Pivot between a toy car's steering rack and the link lying on top of it.

Datum: the plane between the two, with the pin upright. Rack and link stand 0.2 mm apart, so each one's near face lies 0.1 mm from the datum.

- Below: the rack's end, 7.8 mm thick, with a 4.9 mm round hole and a recess of 6.0 × 0.8 mm at each face. The pin must snap in and then turn easily, through about 20°.
- Above: the link, 7.8 mm thick, with a cross hole that grips an axle of 4.7 mm over the tips and 1.87 mm arms. No turning here.
- Nothing may stand out past either piece's far face.
- Sideways force between rack and link: 67 N when a wheel jams.
- The rack is ABS. No lubricant.
- 100,000 a year, fitted by hand.

Half the pin turns and half holds, so it changes section at the datum. The upper 7.9 mm is a cross axle, 4.7 mm over the tips. The lower leg is round, 4.7 mm in a 4.9 mm hole, without friction ribs.

A 1 mm slit, 5.5 mm deep, and a 2.9 mm bore let the leg close while its 5.3 mm lip passes the hole and opens in the far recess. A 5.8 mm collar lies sunk in the near recess and stops the pin from going through. Overall length is 15.8 mm, level with both far faces.

The leg is weakest where its slit begins. Even the full moment at the datum, 67 × 4 = 268 N mm with the force at mid-layer, would give only about 45 MPa on the 6.0 mm³ there. Acetal yields at about 65 MPa, and it also runs dry on ABS.

Two mould halves form slit and lips, and one core the bore. Flats on the collar make room for the gate's stub.

CAD program (FreeCAD, mm):

```python
"""Smooth axle pin, laid along X: the datum is x = 0, and +X points down into the rack."""

import FreeCAD as App
import Part
from FreeCAD import Vector
from math import radians, tan

PITCH = 8.0
SMOOTH_PIN, PIN_BORE = 4.7, 2.9
PIN_LIP = 5.3  # over the lip at the pin's end
PIN_SLOT, PIN_SLIT = 1.0, 5.5  # the slit's width and its depth
COLLAR, COLLAR_LENGTH, SUNK = 5.8, 1.5, 0.2  # the collar of an axle pin lies sunk in its recess
COLLAR_FLATS = 5.1  # leave room for the stub of the gate
AXLE, AXLE_ARM = 4.7, 1.87  # cross axle of the system
CROSS_CORNER = 0.5
DRAFT = 0.6
ORIGIN, ALONG_X = Vector(0, 0, 0), Vector(1, 0, 0)


def turned(points):
    """The solid that a (radius, place) outline sweeps about X."""
    outline = [Vector(at, 0, r) for r, at in points]
    return Part.Face(Part.makePolygon(outline + outline[:1])).revolve(ORIGIN, ALONG_X, 360)


def slot(length, width):
    """A face in XY with round ends, lying along X about the origin."""
    r, x = width / 2, (length - width) / 2
    return Part.Face(Part.Wire([
        Part.LineSegment(Vector(-x, -r, 0), Vector(x, -r, 0)).toShape(),
        Part.Arc(Vector(x, -r, 0), Vector(x + r, 0, 0), Vector(x, r, 0)).toShape(),
        Part.LineSegment(Vector(x, r, 0), Vector(-x, r, 0)).toShape(),
        Part.Arc(Vector(-x, r, 0), Vector(-x - r, 0, 0), Vector(-x, -r, 0)).toShape(),
    ]))


def pin_bore(x):
    """The radius of the drafted bore at a place along the pin."""
    return PIN_BORE / 2 + x * tan(radians(DRAFT))


def leg(start, end):
    """A split pin through one layer. Its lip snaps into the far recess, goes in with 14 N and comes out over a 45 degree flank with 23 N."""
    r, crest = SMOOTH_PIN / 2, PIN_LIP / 2
    pin = turned([
        (pin_bore(start), start),
        (r, start),
        (r, end - 0.6 - (crest - r)),
        (crest, end - 0.6),
        (crest, end - 0.45),
        (r, end),
        (pin_bore(end), end),
    ])
    # the lips run out toward the slit, so that they pass the hole when it closes
    passage = slot(PIN_LIP + 0.04, 2 * r + 0.04)
    passage.Placement = App.Placement(ORIGIN, App.Rotation(Vector(1, 1, 1), 120))
    pin = pin.common(passage.extrude(Vector(end + 1, 0, 0)))
    slit = slot(2 * PIN_SLIT, PIN_SLOT).translated(Vector(end, 0, -COLLAR))
    return pin.cut(slit.extrude(Vector(0, 0, 2 * COLLAR)))


def shaft(start, end):
    """A length of cross axle toward -X, with a square start and a rounded end."""
    r = AXLE / 2
    cross = Part.makeBox(2 * PITCH, 2 * AXLE, AXLE_ARM, Vector(-PITCH, -AXLE, -AXLE_ARM / 2))
    cross = cross.fuse(Part.makeBox(2 * PITCH, AXLE_ARM, 2 * AXLE, Vector(-PITCH, -AXLE_ARM / 2, -AXLE)))
    cross = cross.removeSplitter()
    # the four inner corners run along X, close to the axis
    corners = [e for e in cross.Edges if e.CenterOfMass.Length < AXLE_ARM]
    cross = cross.makeFillet(CROSS_CORNER, corners)
    envelope = turned([
        (0, start),
        (r, start),
        (r, end + 0.69),
        (r - 0.2, end + 0.25),
        (r - 0.65, end),
        (0, end),
    ])
    # the seam lies between two arms
    return cross.common(envelope.rotated(ORIGIN, ALONG_X, 45))


round_end = leg(COLLAR_LENGTH / 2, PITCH - 0.1)

collar = Part.makeCylinder(COLLAR / 2, COLLAR_LENGTH / 2 - SUNK, Vector(SUNK, 0, 0), ALONG_X)
collar = collar.rotated(ORIGIN, ALONG_X, 90)  # the seam falls to a flat
collar = collar.common(Part.makeBox(COLLAR_LENGTH, COLLAR_FLATS, 2 * COLLAR, Vector(0, -COLLAR_FLATS / 2, -COLLAR)))

pin = collar.fuse(round_end).fuse(shaft(SUNK, 0.1 - PITCH))

result = pin.removeSplitter()
Part.show(result)
```
